Closes the encoder room at the back of a servo motor and is taken off for service.

- It lies on a flat machined face of the rear bell, about 86 mm wide and 87 high.
- Four M4 threads in that face, from the shaft's axis: (±31.6, 34.4) and (±38.8, -23.4) mm.
- A 1.5 mm O-ring cord lies in a groove 1.15 deep, inside the screws. It runs nowhere nearer the axis than 34 mm, and the cover must hold it down all the way round.
- Nothing inside stands out past the face.
- Up to 10 mm of depth is free behind the face.
- It must be earthed through its fastenings, keep out dust and jets of water (IP65) and take a knock from a tool.
- 5,000 are needed a year.

A closed lid with a flat rim is a job for sheet metal. It is blanked from 1.5 DC01 steel, and a press forms the centre.

The longest gap between screws is 78 mm, along the lower edge, and the cord pushes outward there. The raised centre stiffens the sheet against that and against knocks. It stands out 5.5, with a flat top of about 23 radius and sloping sides that run out near 32 radius. The rim is flat from there on, so the cord meets no bend.

The outline follows the bell's: round below, straight at the sides, and drawn in above them. The four holes are 4.5, plain clearance for M4.

Black powder coating protects the steel. The screw seats are left bare, so the screws earth the cover.

CAD program (build123d, mm):

```python
"""Rear cover."""

from math import atan2, sqrt, tan
from build123d import *

FRAME = 88.8
FLANGE_T = 10.2
HOUSING_L, BELL_L, OVERALL_L = 74, 36, 127.2
HOUSING_X = -FLANGE_T
BELL_X = HOUSING_X - HOUSING_L
REAR_X = BELL_X - BELL_L
CLEAR = {2.5: 2.7, 3: 3.4, 4: 4.5}
COVER_HOLES = [(31.6, 34.4), (-31.6, 34.4), (-38.8, -23.4), (38.8, -23.4)]
COVER_R, COVER_HALF, COVER_SKIRT, COVER_TOP = 39.7, 42.6, -27.2, 43.6
COVER_T = 1.5
DOME_H = OVERALL_L + REAR_X - COVER_T
DOME_TOP_R, DOME_FOOT_R, DOME_BLEND = 25, 31, 3


def rounded(corners):
    """A face from corners (x, y) or (x, y, radius)."""
    with BuildSketch() as face:
        with BuildLine():
            Polyline(*[c[:2] for c in corners], close=True)
        make_face()
        for x, y, r in (c for c in corners if len(c) > 2 and c[2]):
            fillet(face.vertices().sort_by_distance((x, y, 0))[0], r)
    flat = face.face()
    return flat if flat.normal_at().Z > 0 else -flat


def section(corners):
    """Half a section (radius, z), to be revolved about Z."""
    return Plane.XZ * rounded(corners)


def both_sides(half):
    """An outline from its right half, which runs upward."""
    return half + [(-x, *rest) for x, *rest in reversed(half) if x]


def cover_corners():
    belly = COVER_R * sqrt(2)
    return both_sides([(0, -belly, COVER_R), (belly + COVER_SKIRT, COVER_SKIRT, 2), (COVER_HALF, COVER_SKIRT, 3.8), (COVER_HALF, 15.6, 2.5), (32, 15.6, 5), (38.2, 37.6, 5), (26, COVER_TOP, 10)])


def dome_line(side):
    """The cover's front face (side 0) or rear face (side 1), from the axis out."""
    slope = atan2(DOME_H, DOME_FOOT_R - DOME_TOP_R)
    shift, drop = (side - 1) * COVER_T * tan(slope / 2), side * COVER_T
    return [(0, -DOME_H - drop), (DOME_TOP_R + shift, -DOME_H - drop, DOME_BLEND + drop), (DOME_FOOT_R + shift, -drop, DOME_BLEND + COVER_T - drop), (FRAME, -drop)]


with BuildPart() as cover:
    revolve(section(dome_line(0) + dome_line(1)[::-1]), Axis.Z)
    extrude(rounded(cover_corners()), amount=2 * DOME_H, both=True, mode=Mode.INTERSECT)
    with Locations(*COVER_HOLES):
        Hole(CLEAR[4] / 2)

result = cover.part
```
